- One of two uprights that let a mower deck rise and fall but not swing. 800 a year.
- Datum: the deck's top face.
- Foot: stands on the deck in a socket of 30.1 mm bore, 35 mm high. An 11 mm hole in the deck lets an M10 bolt come up from below.
- Guide: a linear ball bush for a 30 g6 shaft, 64 mm long, fixed to the frame. It spans 90 to 154 mm above the datum with the deck at its highest, and 280 to 344 mm at its lowest.
- An end stop of 34 mm diameter is held on top by an M10 screw.
- Side load at the bush's middle when the deck hits a stump: 1.6 kN at its lowest, 2.7 kN at its highest, as the slanting lift links pull too.
- Top no higher than 490 mm.
- Rain, dust, wet cuttings.

Balls run directly on this surface, so it must be hard, round and free of rust. I start from hardened shaft steel and grind it to 29.96 mm. Hard chrome then brings it up to 30 g6, the size the bush asks for.

Length follows from the lowest deck position: the bush ends 344 mm up, and 31 mm more keeps the end stop off it. That makes 375 mm.

With the deck lowest, the bush's middle is 277 mm above the socket. A stump bends the post there with 1,600 x 277 = 443 N m. On 2,650 mm³ that is 167 MPa. With the deck highest the load is larger, but its lever is only 87 mm.

Both ends are faced and tapped M10, 26 mm deep, one for the bolt from below and one for the end stop. They are alike, so the post can't go in upside down. Chamfers of 1 mm lead it into socket and bush.

CAD program (CadQuery, mm):

```python
"""Guide post."""

import cadquery as cq

PITCH = {3: 0.5, 4: 0.7, 5: 0.8, 6: 1, 8: 1.25, 10: 1.5, 12: 1.75, 16: 2}
LEAD_IN = 0.5  # half the chamfer of the post's ends
AXLE_THREAD_DEEP = 26
POST_D = 30
POST_L = 375
POST_GROUND = POST_D - 0.04  # its chrome brings it to 30 g6, as the ball bush asks


def tapped(d, deep):
    """A blind tapped hole under z = 0: the thread, then the tap drill three pitches further."""
    core, floor = (d - PITCH[d]) / 2, -deep - 3 * PITCH[d]
    return (
        cq.Workplane("XZ")
        .polyline([(0, 0), (d / 2, 0), (d / 2, -deep), (core, -deep), (core, floor), (0, floor - 0.6 * core)])
        .close()
        .revolve(360, (0, 0), (0, 1))
    )


hole = tapped(10, AXLE_THREAD_DEEP)

post = (
    cq.Workplane("XY")
    .circle(POST_GROUND / 2)
    .extrude(POST_L)
    .edges("%CIRCLE")
    .chamfer(2 * LEAD_IN)
    .cut(hole.translate((0, 0, POST_L)))
    .cut(hole.rotate((0, 0, 0), (1, 0, 0), 180))
)

result = post
```
